A spraying drone stands on two tubular skids. Each skid end needs a foot that meets the ground.

- The skid end is a plain, level aluminium tube, 20 mm outside, cut square. Take its end face as the datum. The nearest fitting on the tube is 160 mm further in.
- Only the feet touch the ground when the machine stands. They keep the tube at least 5 mm above it.
- Each foot takes 201 N in a hard landing, and some sliding.
- It closes the tube against mud and water, stays on in use, and can be replaced by hand without tools.
- Sun, rain, fertiliser and crop chemicals.
- 8,000 a year.

The foot has to cushion, grip, close the tube and come off by hand, which points to a rubber cap that is simply pushed on. EPDM stands sun and wet chemicals, and it is pressed round a core that draws out of the mouth.

The bore is 19.6 mm on a 20 mm tube, so the rubber stays stretched and grips. It covers 57 mm of tube, because a short cap would work its way off as the skid slides. The mouth is chamfered to start it on the tube.

Outside it measures 32 mm, which leaves 6 mm of air under the skid and 6.2 mm of rubber to give in a landing. The full diameter runs along the first 30 mm and carries the load. Behind it the foot tapers, which saves rubber. Two grooves, 1 mm deep, run round the thick part. The closed end is 5 mm thick, with its edge sloped so that it rides over stubble.

CAD program (CadQuery, mm):

```python
"""Skid foot."""

import cadquery as cq

LEG_D = 20
FOOT_D, FOOT_L = 32, 62

r, hole = FOOT_D / 2, LEG_D / 2 - 0.2
grooves = [p for z in (-10, -24) for p in ((r, z + 1.2), (r - 1, z), (r, z - 1.2))]
foot = (
    cq.Workplane("XZ")
    .polyline([
        (0, 5), (r - 4, 5), (r - 1, 3), (r, 0),
        *grooves,
        (r, -30), (r - 2, -36), (r - 2.6, 6 - FOOT_L), (r - 3.6, 5 - FOOT_L),
        (hole + 0.8, 5 - FOOT_L), (hole, 6.5 - FOOT_L), (hole, 0), (0, 0),
    ])
    .close()
    .revolve(360, (0, 0, 0), (0, 1, 0))
)

result = foot
```
